- Grips seven process lines where they enter a welding robot's hose retractor and where they leave its hose, so that pulls don't reach their ends.
- Lines: three weld cables, two water hoses, one air hose and one bus cable, all 12 mm outside. They are cut to length on site, so plain ends can be threaded through.
- First place: a round plastic socket, 68 mm bore, 16 mm deep, with a 62 mm step behind.
- Second place: a two-piece sleeve with a 68 mm rib that presses on the middle, between two 62 mm ribs that leave 16.7 mm at the narrowest.
- The same piece should serve both.
- Water, oil mist, constant small movement.
- Quantity: 1,200 a year.

Rubber squeezed by its socket can hold all seven lines at once without a clamp for each. The disc is therefore made 70.5 mm across for 68 mm seats: 2.5 mm of squeeze that closes the holes on the lines.

Seven equal lines pack as one in the middle and six round it. The holes are 12 mm, the lines' own size, on a 40 mm circle. That leaves 8 mm of rubber between neighbours and 9 mm to the edge, so the grip is fairly even.

A thickness of 16 mm fills the socket's depth and drops between the sleeve's end ribs with 0.7 mm to spare. No slits are needed, because the lines arrive with plain ends.

NBR stands oil and water. The disc is flat with straight holes, so it is cut from slab and needs no mould.

The model, in build123d:

```python
"""Strain relief."""

import math
from types import SimpleNamespace as Sizes
from build123d import *

def polar(radius, angle, centre=(0, 0)):
    return (centre[0] + radius * math.cos(math.radians(angle)), centre[1] + radius * math.sin(math.radians(angle)))


def bolt_circle(d, count, first=0, centre=(0, 0)):
    return [polar(d / 2, first + 360 * k / count, centre) for k in range(count)]


MID = [(0, 0)]
HOSE_BORE = 68
INSERT = Sizes(d=HOSE_BORE + 2.5, thickness=16, holes=MID + bolt_circle(40, 6), hole=12)
CUT = Mode.SUBTRACT
WAYS = {"+X": (1, 0, 0), "-X": (-1, 0, 0), "+Y": (0, 1, 0), "-Y": (0, -1, 0), "+Z": (0, 0, 1), "-Z": (0, 0, -1)}


def point(axis, level, spot=(0, 0)):
    a, b = spot
    return Vector({"X": (level, a, b), "Y": (a, level, b), "Z": (a, b, level)}[axis[-1]])


def facing(side, level, spot=(0, 0), spin=0):
    """A place on a face: its z points out of that side, its x lies at the angle spin."""
    return Plane(point(side, level, spot), point(side, 0, polar(1, spin)), WAYS[side]).location


def across(axis, level):
    return Plane(facing({"X": "+X", "Y": "-Y", "Z": "+Z"}[axis], level))


def discs(d, spots=MID):
    with BuildSketch() as sketch:
        with Locations(*spots):
            Circle(d / 2)
    return sketch.sketch


def pad(sketch, axis, start, end, mode=Mode.ADD, draft=0):
    """Extrudes a sketch along an axis, from one level to another."""
    extrude(across(axis, start) * sketch, abs(end - start), dir=point(axis, end - start).normalized(), taper=draft, mode=mode)


with BuildPart() as insert:
    pad(discs(INSERT.d), "Z", 0, INSERT.thickness)
    pad(discs(INSERT.hole, INSERT.holes), "Z", 0, INSERT.thickness, CUT)

result = insert.part
```
